- Inside each suspension spring of a tracked vehicle, a rubber buffer has to soften the end of the stroke. This part holds the buffer.
- It hangs from the upper spring seat, a steel disc with a flat face 33 mm across. The lower seat's face is 163 mm below it with the wheel down, and comes 26 mm closer at full bump.
- The buffer is 30 mm in diameter and 30 high, with an M8 stud 20 long. It should touch for the last 10 mm of the stroke.
- The spring's bore is 42 mm.
- Load: about 2 kN from the buffer. The lower seat tilts by up to 10°, so the push can lean as much.
- Mud and water; the buffer is replaced when worn.
- 120 a year.

The length follows from the stroke. The buffer must meet the lower seat after 16 mm of travel, so the post takes 163 - 16 - 30 = 117 mm.

A plain round bar is enough: 28.575 mm S355, with each end faced. It leaves 6.7 mm to the spring all round, room for the coils to bow. A push of 2 kN that leans by 10° puts 0.35 kN across the buffer's tip, 147 mm from the seat. That makes 51 N m at the root, or 22 MPa.

The upper end has a 2 mm chamfer for the weld to the seat. The lower end is tapped M8 with 22 mm of thread, so the 20 mm stud goes home and a worn buffer unscrews.

CAD program (CadQuery, mm):

```python
"""Bump post, drawn upside down: z = 0 is its upper end, on the spring seat's face, and z points down to the buffer."""

import cadquery as cq

PITCH = {3: 0.5, 4: 0.7, 5: 0.8, 6: 1, 8: 1.25, 10: 1.5, 12: 1.75, 16: 2, 20: 2.5}
TAP_DRILL = {3: 2.5, 4: 3.3, 5: 4.2, 6: 5, 8: 6.8, 10: 8.5, 12: 10.2, 16: 14, 20: 17.5}
BUMP_POST_D = 28.575
BUMP_POST_L = 117
BUFFER_STUD = 20


def tapped(z, m, depth):
    """Blind tapped hole under the level z, drilled three pitches deeper."""
    core, floor = TAP_DRILL[m] / 2, depth + 3 * PITCH[m]
    return (
        cq.Workplane("XZ", origin=(0, 0, z))
        .polyline([(0, 0), (m / 2, 0), (m / 2, -depth), (core, -depth), (core, -floor), (0, -floor - 0.6 * core)])
        .close()
        .revolve(360, (0, 0), (0, 1))
    )


def make_bump_post():
    return (
        cq.Workplane("XY")
        .circle(BUMP_POST_D / 2)
        .extrude(BUMP_POST_L)
        .faces("<Z")
        .edges()
        .chamfer(2)
        .faces(">Z")
        .edges()
        .chamfer(0.5)
        .cut(tapped(BUMP_POST_L, 8, BUFFER_STUD + 2))
    )


result = make_bump_post()
```
